This is the lower housing of a pool cleaner's dry power pod: 50,000 a year, 1.5 m deep, no leaks. Heights are from its underside, x and y from its axis.

- Lid: joint at height 79. A 110.5 mm plug enters 5.8 mm, with a 110 × 2.5 O-ring round its top 3.3 mm. Six 2.9 mm screws on radius 63.5, from 30° every 60°.
- Outside: it drops through a tube, 116.6 mm bore, up to height 48. A rubber V-ring stretched round it needs backing at 58.5.
- From below: switch (19 mm neck, 25 mm head) at (17.5, −33.5); charging socket (12 mm neck, flattened on two sides to 11 mm along y, and 18 mm head) at (17.5, 33.5), with a rubber cap whose plug is 19.5 mm. O-ring cord 1.5 mm under both heads.
- Two 3 mm metal pins at (−3, ±8), potted inside.
- Battery 19 × 74.5 × 68 mm, upright at x = −33.5.
- Circuit board at height 21; screws (−7, ±41) and (−16.5, 0).

Water pressure is 15 kPa. On a flat 2.5 mm floor of 54 mm radius, even with a freely supported edge, that makes 1.24 × 0.015 × (54/2.5)² = 8.7 MPa, low for PC-ABS. Below the mouth the wall is 2.5 to 2.8 mm thick and widens upward for draft, yet clears the tube by 0.7 mm at its top.

At the mouth a 114.5 mm seat leaves 2 mm for the 2.5 mm cord, a squeeze of 20%. The six screw bosses stand outside this seal, so no screw hole can leak inward. They run down to height 58.5, where their ends back the V-ring.

Under switch and socket the floor is thickened to 3.65 mm, so that 2.5 mm remains above each 1.15 mm O-ring groove. A collar with a 19 mm bore grips the charging cap. The pins are moulded in, and a walled well holds resin 6 mm deep round them. Ribs 16 mm high cradle the battery, and three posts carry the board.

The part in build123d (millimetres):

```python
"""Pod shell. Its underside lies at z = 15."""

import math
from collections import namedtuple
from functools import cache
from build123d import *

WALL = 2.5
DRAFT = 1
RIB_DRAFT = 0.6
PILOT = 2.3
BOSS_D = 6.4
DECK_TOP = 63
FRAME_TOP = DECK_TOP + WALL
V_RING_H = 8
POD_LOW, POD_TOP, POD_STEP = 15, 94, 90.7
POD_FLOOR = POD_LOW + WALL
POD_R = 56.9
POD_MOUTH_R = 59.8
SPIGOT_R = 55.25
POD_BOSS_R, POD_BOSS_D, POD_BOSS_LOW, POD_SCREWS = 63.5, 7.6, FRAME_TOP + V_RING_H, range(30, 360, 60)
ORING_CORD = 2.5
SWITCH_AT, SOCKET_AT, CONTACTS = (17.5, -33.5), (17.5, 33.5), ((-3, 8), (-3, -8))
SWITCH_D, SWITCH_HEAD, SOCKET_D, SOCKET_HEAD = 19, 25, 12, 18
GLAND_W = 2
GLAND_H = 1.15
POTTING_W, POTTING_L, POTTING_H = 12, 28, 6
PORT_R, PORT_LOW = 9.5, 9.7
CONTACT_D, CONTACT_HEAD, CONTACT_HEAD_H, CONTACT_L = 3, 6, 1.5, 14
CONTACT_GROOVE, GROOVE_FROM, GROOVE_TO = 2.5, 2, 3.2  # anchors it in the shell
PACK_X = -33.5
PACK_T = 19
PACK_W = 74.5
BOARD_X = -7
BOARD_Z = 36
BOARD_HOLES = ((0, 41), (0, -41), (9.5, 0))
UP = (Align.CENTER, Align.CENTER, Align.MIN)
DOWN = (Align.CENTER, Align.CENTER, Align.MAX)
CUT, KEEP = Mode.SUBTRACT, Mode.INTERSECT
Via = namedtuple("Via", "x y")  # the middle of an arc in an outline
Round = namedtuple("Round", "x y radius")  # a rounded corner of an outline


def tan(angle):
    return math.tan(math.radians(angle))


def outline(*points, plane=Plane.XY):
    """A closed sketch of lines and arcs."""
    edges, start, middle = [], points[0][:2], None
    for point in (*points[1:], points[0]):
        if isinstance(point, Via):
            middle = tuple(point)
            continue
        edges.append(Edge.make_three_point_arc(start, middle, point[:2]) if middle else Edge.make_line(start, point[:2]))
        start, middle = point[:2], None
    with BuildSketch(plane) as sketch:
        add(Face(Wire(edges)))
        for corner in points:
            if isinstance(corner, Round):
                fillet(sketch.vertices().sort_by_distance(corner[:2])[0], corner.radius)
    return sketch.sketch


def section(*points):
    """An outline in radius and height."""
    return outline(*points, plane=Plane.XZ)


def oblong(x0, x1, y0, y1, corner=0):
    with BuildSketch() as sketch:
        with Locations(((x0 + x1) / 2, (y0 + y1) / 2)):
            RectangleRounded(x1 - x0, y1 - y0, corner) if corner else Rectangle(x1 - x0, y1 - y0)
    return sketch.sketch


def tapered(sketch, z0, z1, draft=DRAFT):
    """The sketch at height z0, drawn to z1 and narrowing by the draft."""
    solid = Solid.extrude(sketch.face().moved(Pos(0, 0, z0)), (0, 0, z1 - z0))
    sides = [face for face in solid.faces() if abs(face.normal_at().Z) < 0.5]
    return solid.draft(sides, Plane((0, 0, z0), z_dir=(0, 0, z1 - z0)), draft) if draft else solid


def peg(d, z0, z1, draft=RIB_DRAFT):
    """A round boss or hole, d across at z0 and narrowing toward z1."""
    plane = Plane((0, 0, z0), x_dir=(1, 0, 0), z_dir=(0, 0, z1 - z0))
    height = abs(z1 - z0)
    return Solid.make_cone(d / 2, d / 2 - height * tan(draft), height, plane) if draft else Solid.make_cylinder(d / 2, height, plane)


def hole(d, z0, z1):
    return peg(d, z0, z1, 0)


def pilot(mouth, end, d=PILOT):
    """The cored hole for a thread-forming screw, d across at half its depth."""
    return peg(d + abs(end - mouth) * tan(RIB_DRAFT), mouth, end)


POD_BOSSES = [Rot(0, 0, angle) * Pos(POD_BOSS_R, 0) for angle in POD_SCREWS]
BOARD_BOSSES = [(BOARD_X - x, -y) for x, y in BOARD_HOLES]
CONTACT_BOSS, PANEL = 7.5, WALL + GLAND_H


def potting_well(out):
    x, half_w, half_l = CONTACTS[0][0], POTTING_W / 2 + out, POTTING_L / 2 + out
    return oblong(x - half_w, x + half_w, -half_l, half_l, half_w - 0.5)


def potting_room():
    return tapered(potting_well(0), POD_FLOOR + POTTING_H + 1, POD_FLOOR, RIB_DRAFT)


@cache
def make_pod_shell():
    gland, flare = SPIGOT_R + 0.8 * ORING_CORD, POD_STEP - 5.5
    with BuildPart() as shell:
        revolve(section((0, POD_LOW), (POD_R - 2, POD_LOW), Via(POD_R - 0.6, POD_LOW + 0.6), (POD_R, POD_LOW + 2), (POD_R + 1, flare), (POD_MOUTH_R - 0.1, flare + 3), (POD_MOUTH_R, POD_TOP),
                        (gland + 0.5, POD_TOP), (gland, POD_TOP - 0.8), (gland, POD_STEP), (SPIGOT_R + 0.2, POD_STEP), (POD_R - WALL - 0.3, POD_FLOOR + 0.8), (POD_R - WALL - 1.1, POD_FLOOR), (0, POD_FLOOR)), Axis.Z)
        with Locations(POD_BOSSES):
            add(peg(POD_BOSS_D, POD_TOP, POD_BOSS_LOW))
            add(tapered(oblong(-5.2, -2, -1.2, 1.2), POD_TOP, POD_STEP - 2, RIB_DRAFT))
            add(tapered(oblong(-6.8, -2, -1.15, 1.15), POD_STEP - 2, POD_BOSS_LOW, RIB_DRAFT))
            add(pilot(POD_TOP, POD_TOP - 12), mode=CUT)
            add(peg(3.8, POD_BOSS_LOW, POD_TOP - 13.6), mode=CUT)
        # cradle of the pack
        front, back, end = PACK_X + PACK_T / 2 + 0.2, PACK_X - PACK_T / 2 - 0.2, PACK_W / 2 + 0.2
        for rib in (oblong(front, front + 1.7, -28, 28), oblong(back - 1.7, back, -18, 18), oblong(PACK_X - 1, PACK_X + 7, end, end + 1.7), oblong(PACK_X - 1, PACK_X + 7, -end - 1.7, -end)):
            add(tapered(rib, POD_FLOOR - 1, POD_FLOOR + 16, RIB_DRAFT))
        with Locations(BOARD_BOSSES):
            add(peg(BOSS_D, POD_FLOOR - 1, BOARD_Z))
            add(pilot(BOARD_Z, POD_FLOOR + 1), mode=CUT)
        # the heads of switch and socket seat on the floor, each over the groove of its O-ring
        for place, d, head in ((SWITCH_AT, SWITCH_D, SWITCH_HEAD), (SOCKET_AT, SOCKET_D, SOCKET_HEAD)):
            with Locations(place):
                add(peg(head + 2, POD_FLOOR, POD_LOW + PANEL))
                add(hole(d + 2 * GLAND_W, POD_LOW, POD_LOW + GLAND_H), mode=CUT)
        with Locations(SWITCH_AT):
            add(hole(SWITCH_D + 0.2, POD_LOW, POD_LOW + PANEL), mode=CUT)
        with Locations(SOCKET_AT):
            add(tapered(socket_neck(0.1), POD_LOW, POD_LOW + PANEL, 0), mode=CUT)
            add(peg(2 * PORT_R + 4, POD_LOW, PORT_LOW, DRAFT))
            add(peg(2 * PORT_R, PORT_LOW, POD_LOW), mode=CUT)
        # the water contacts stand in a well that is filled with resin
        add(tapered(potting_well(1.7), POD_FLOOR, POD_FLOOR + POTTING_H + 1, RIB_DRAFT))
        add(potting_room(), mode=CUT)
        with Locations(CONTACTS):
            add(peg(CONTACT_BOSS, POD_FLOOR, POD_FLOOR + WALL))
        with Locations([(x, y, POD_LOW) for x, y in CONTACTS]):
            add(make_water_contact(), mode=CUT)  # moulded in
    return shell.part


def make_water_contact():
    """The head's back lies on z = 0; the lead's crimped socket slips on to the shank."""
    with BuildPart() as contact:
        Cylinder(CONTACT_HEAD / 2, CONTACT_HEAD_H, align=DOWN)
        chamfer(contact.edges().sort_by(Axis.Z)[0], 0.4)
        Cylinder(CONTACT_D / 2, CONTACT_L, align=UP)
        revolve(section((CONTACT_GROOVE / 2, GROOVE_FROM), (CONTACT_D, GROOVE_FROM), (CONTACT_D, GROOVE_TO), (CONTACT_GROOVE / 2, GROOVE_TO)), Axis.Z, mode=CUT)
    return contact.part


def socket_neck(out):
    with BuildSketch() as neck:
        Circle(SOCKET_D / 2 + out)
        Rectangle(14, 11 + 2 * out, mode=KEEP)
    return neck.sketch


result = make_pod_shell()
```
